A roller deck of 920 x 640 mm with 45 mm corner radii needs a floor that carries its welded frame and bolts onto a driverless vehicle. From the deck's centre, x rearward and y to the right, it rests on two bearers (x -170 to 150, |y| 150 to 200) with M10 threads at x -150 and 135, y ±178, and 8 mm dowels at (-50, ±178); it must give access from above to a controls bay at x -198 to 34, |y| up to 142, and pass a connector of 96 x 29.5 mm at (65, 176). It also holds four gate rods by M6 screws from below at (±388, ±85), and from above two gate drives on M6 screws at ±(345, -59) and ±(345, 44), a conveyor motor's foot on M6 screws at (-88, 234) and (-12, 234), its chain guard on M5 screws at (-153, 232) and (53, 232), a lid over the controls bay, and light electrics; up to 1,000 N comes down at x ±399, and 150 are needed a year.

The load sits far outside the bearers, so the floor must be stiff on its own and give threads for what stands on it. It is 6 mm S235, laser-cut and tapped, and painted with the frame.

Taken as a plain cantilever, 1,000 N acts 249 mm beyond the bearers' rear ends: 249 N m / 3,840 mm³ = 65 MPa, with about 2 mm of sag. In front it acts 229 mm beyond them, but there the opening over the controls bay runs on past the bearers and leaves only 348 mm of the width: 229 N m / 2,088 mm³ = 110 MPa, just under half of the 235 MPa at which the steel yields, with about the same sag. The frame welded on top reduces both. Six millimetres also gives M6 screws six full threads, so the gate drives and the motor need no nuts below.

A 246 x 292 mm opening with 20 mm corner radii lies over the controls bay. The connector's opening leaves 4 mm all round.

One dowel has a round 8.3 mm hole. The other has a slot 11 mm long across the vehicle, so the deck is located without being forced if the bearers' spacing varies. The M10 holes are 11 mm, and the gate rods' holes 6.6 mm.

The part in build123d (millimetres):

```python
"""Deck plate."""

from collections import namedtuple
from itertools import product as grid
from build123d import *

BOTH = (-1, 1)
CLEAR = {3: 3.4, 4: 4.5, 5: 5.5, 6: 6.6, 8: 9, 10: 11}  # clearance holes


def about(half, middle=0):
    return middle - half, middle + half


DECK_Z = 288
DECK_BOLT_X, DECK_BOLT_Y, DOWEL_X, DOWEL_D = (-150, 135), 178, -50, 8
SPACER_H = 10
BOARD_EDGE = 5
EAR_L = 14
Unit = namedtuple("Unit", "size spots plugs terminals", defaults=[()])  # a boxed unit on two ears: its body, where its copies stand, its plugs and power terminals
DECK_X = 460
DECK_Y = 320
DECK_R = 45
DECK_T = 6
DECK_FLOOR = DECK_Z + DECK_T
COUPLING_AT = (65, 176)
COUPLING_SIZE = (96, 29.5)
COUPLING_GAP = 4
ROLLER_GAP_X = (-150, 50)  # a driver passes between the rollers here
HATCH_X, HATCH_Y, HATCH_R, HATCH_LAP = (-204, 42), 146, 20, 15  # over the whole controls bay
HATCH_SCREWS = [(ROLLER_GAP_X[0], s * (HATCH_Y + HATCH_LAP / 2)) for s in BOTH] + [(ROLLER_GAP_X[1], s * 110) for s in BOTH]
HOOD_X = (75, 255)
HOOD_Y = (-164, 12)
HOOD_SCREWS = list(grid((HOOD_X[0] - 10, HOOD_X[1] + 10), (-140, -12)))
DECK_BOARD, DECK_BOARD_AT = (170, 110), (sum(HOOD_X) / 2, sum(HOOD_Y) / 2, DECK_FLOOR + SPACER_H)
ROLLER_DRIVER = Unit((100, 70, 32), [(150, 80, DECK_FLOOR)], [(-30, 18), (-30, -18), (30, 0), (0, 18)])
CHAIN_PITCH = 8
TEETH = 19
ROLLER_LINKS, CHAIN_SLACK = 44, 0.2
ROLLERS = 9
ROLLER_PITCH = CHAIN_PITCH * (ROLLER_LINKS - TEETH) / 2 - CHAIN_SLACK
ROLLER_X = [ROLLER_PITCH * (k - (ROLLERS - 1) / 2) for k in range(ROLLERS)]
DRIVEN = 3
MOTOR_X = ROLLER_X[DRIVEN] + ROLLER_PITCH / 2
MOTOR_Y = 208
MOTOR_BRACKET_HOLES = [(s * 38, 26) for s in BOTH]
DRIVE_GUARD_FOOT = (225, 239)
DRIVE_GUARD_HOLES = [(s * 103, sum(DRIVE_GUARD_FOOT) / 2) for s in BOTH]
GATE_X = 357
ROD_AT = [(31, s * 85) for s in BOTH]
GATE_BRACKET_HOLES = [(-12, -59), (-12, 44)]


def level(z):
    """x and y; its normal is +z."""
    return Plane.XY.offset(z)


def pegs(plane, spots, d, length, mode=Mode.ADD):
    with BuildSketch(plane) as circles:
        with Locations(*spots):
            Circle(d / 2)
    extrude(circles.sketch, length, mode=mode)


def holes(plane, spots, d, depth):
    pegs(plane, spots, d, depth, Mode.SUBTRACT)


def block(plane, u, v, depth, r=0, mode=Mode.ADD):
    with BuildSketch(plane) as outline:
        with Locations((sum(u) / 2, sum(v) / 2)):
            size = abs(u[1] - u[0]), abs(v[1] - v[0])
            RectangleRounded(*size, r) if r else Rectangle(*size)
    extrude(outline.sketch, depth, mode=mode)


def window(plane, u, v, depth, r=0):
    block(plane, u, v, depth, r, Mode.SUBTRACT)


def slots(plane, spots, length, width, depth, turn=0):
    with BuildSketch(plane) as outline:
        with Locations(*spots):
            SlotOverall(length, width, rotation=turn)
    extrude(outline.sketch, depth, mode=Mode.SUBTRACT)


def ears(unit):
    """Where the screws of all copies of a boxed unit stand."""
    return [(x + s * (unit.size[0] + EAR_L) / 2, y) for x, y, _ in unit.spots for s in BOTH]


def board_holes(size, centre=(0, 0)):
    return list(grid((*about(size[0] / 2 - BOARD_EDGE, centre[0]), centre[0]), about(size[1] / 2 - BOARD_EDGE, centre[1])))


def on_deck(e, spots):
    """Spots of a gate's own frame, on the deck."""
    return [(e * (GATE_X + u), e * v) for u, v in spots]


DECK_BOLTS = [(x, s * DECK_BOLT_Y) for s in BOTH for x in DECK_BOLT_X]
DOWELS = [(DOWEL_X, s * DECK_BOLT_Y) for s in BOTH]
ROD_SPOTS = on_deck(-1, ROD_AT) + on_deck(1, ROD_AT)
GATE_BRACKET_SCREWS = on_deck(-1, GATE_BRACKET_HOLES) + on_deck(1, GATE_BRACKET_HOLES)
MOTOR_BRACKET_SCREWS = [(MOTOR_X + u, MOTOR_Y + v) for u, v in MOTOR_BRACKET_HOLES]
DRIVE_GUARD_SCREWS = [(MOTOR_X + u, y) for u, y in DRIVE_GUARD_HOLES]

with BuildPart() as part:
    block(level(0), about(DECK_X), about(DECK_Y), DECK_T, DECK_R)
    window(level(0), HATCH_X, about(HATCH_Y), DECK_T, HATCH_R)
    window(level(0), *[about(size / 2 + COUPLING_GAP, middle) for size, middle in zip(COUPLING_SIZE, COUPLING_AT)], DECK_T, COUPLING_GAP)
    holes(level(0), DECK_BOLTS, CLEAR[10], DECK_T)
    holes(level(0), DOWELS[:1], DOWEL_D + 0.3, DECK_T)
    slots(level(0), DOWELS[1:], DOWEL_D + 3, DOWEL_D + 0.3, DECK_T, 90)
    holes(level(0), ROD_SPOTS, CLEAR[6], DECK_T)
    holes(level(0), GATE_BRACKET_SCREWS + MOTOR_BRACKET_SCREWS, 6, DECK_T)
    holes(level(0), DRIVE_GUARD_SCREWS, 5, DECK_T)
    holes(level(0), ears(ROLLER_DRIVER) + HATCH_SCREWS + HOOD_SCREWS, 4, DECK_T)
    holes(level(0), board_holes(DECK_BOARD, DECK_BOARD_AT), 3, DECK_T)

result = part.part
```
